Three small control fuses in a battery cabinet sit side by side, where a technician can change them from the front.

- Each holder has an M12 x 1 thread, a 15 mm flange in front and a 14 mm hexagon nut, 2 mm thick, behind. The thread is 10 mm long.
- The holders' axes are 22 mm apart in a row, to line up with openings in a cover.
- From the middle holder, in mm, M4 pillars 7 mm across flats stand at (−11, −14), (11, −14) and (0, 14). Their screw heads are 8 mm across.
- Walls of neighbouring cable wells stand 38 mm to the left and right.
- Opening a holder presses on its cap with up to 30 N.
- The solder tags behind carry up to 58 V and must stay insulated from the pillars.
- Warm, dry cabinet air; 10,000 a year.

An insulating sheet keeps the holders apart from the brass pillars, so I choose flame-retardant polycarbonate, cut with all its holes by one steel-rule die.

The worst load is 30 N on an outer cap, about 15 mm outside the line through its two nearest screws. That is 0.46 N m. Between the holes some 29 mm of width is left along this line, and at 2 mm thickness it sees about 24 MPa, which polycarbonate bears. The holder's thread still has ample length for its nut.

The sheet is 64 x 42 mm. It reaches 2.5 mm past the outer flanges and stays 6 mm clear of the walls. Holder holes are 12.3 mm and screw holes 4.5 mm, to take up small errors in the pillars' places. Corners are rounded to 3 mm.

The part in build123d (millimetres):

```python
"""Fuse panel."""

from build123d import *

CUT_R = 3
P_PLUS_X = -30
B_PLUS_X = 90
CONTACTOR_X = (P_PLUS_X + B_PLUS_X) / 2
PANEL_AT, PANEL, PANEL_SCREWS = (CONTACTOR_X, 142), (64, 42, 2), [(-11, -14), (11, -14), (0, 14)]  # it holds the control fuses behind the openings in the cover
PILLAR_M = 4
HOLDER_PITCH = 22
HOLDER_HOLE = 12.3
CONTROL_FUSES = {name: (PANEL_AT[0] + k * HOLDER_PITCH, PANEL_AT[1]) for k, name in enumerate(("Sense fuse", "Precharge fuse", "Supply fuse"), -1)}
CLEAR = {3: 3.4, 4: 4.5, 5: 5.5, 6: 6.6, 8: 9, 10: 11}


def holes(plane, points, d):
    with BuildSketch(plane) as sketch:
        with Locations(*points):
            Circle(d / 2)
    return sketch.sketch


def flat_piece(length, width, t, r, points=(), d=0):
    """A plain cut sheet with round corners and one size of holes."""
    with BuildPart() as sheet:
        with BuildSketch():
            RectangleRounded(length, width, r)
        extrude(amount=t)
        if points:
            extrude(holes(Plane.XY, points, d), t, mode=Mode.SUBTRACT)
    return sheet.part


with BuildPart() as panel:
    add(flat_piece(*PANEL, CUT_R, PANEL_SCREWS, CLEAR[PILLAR_M]))
    with GridLocations(HOLDER_PITCH, 0, len(CONTROL_FUSES), 1):
        Hole(HOLDER_HOLE / 2)

result = panel.part
```
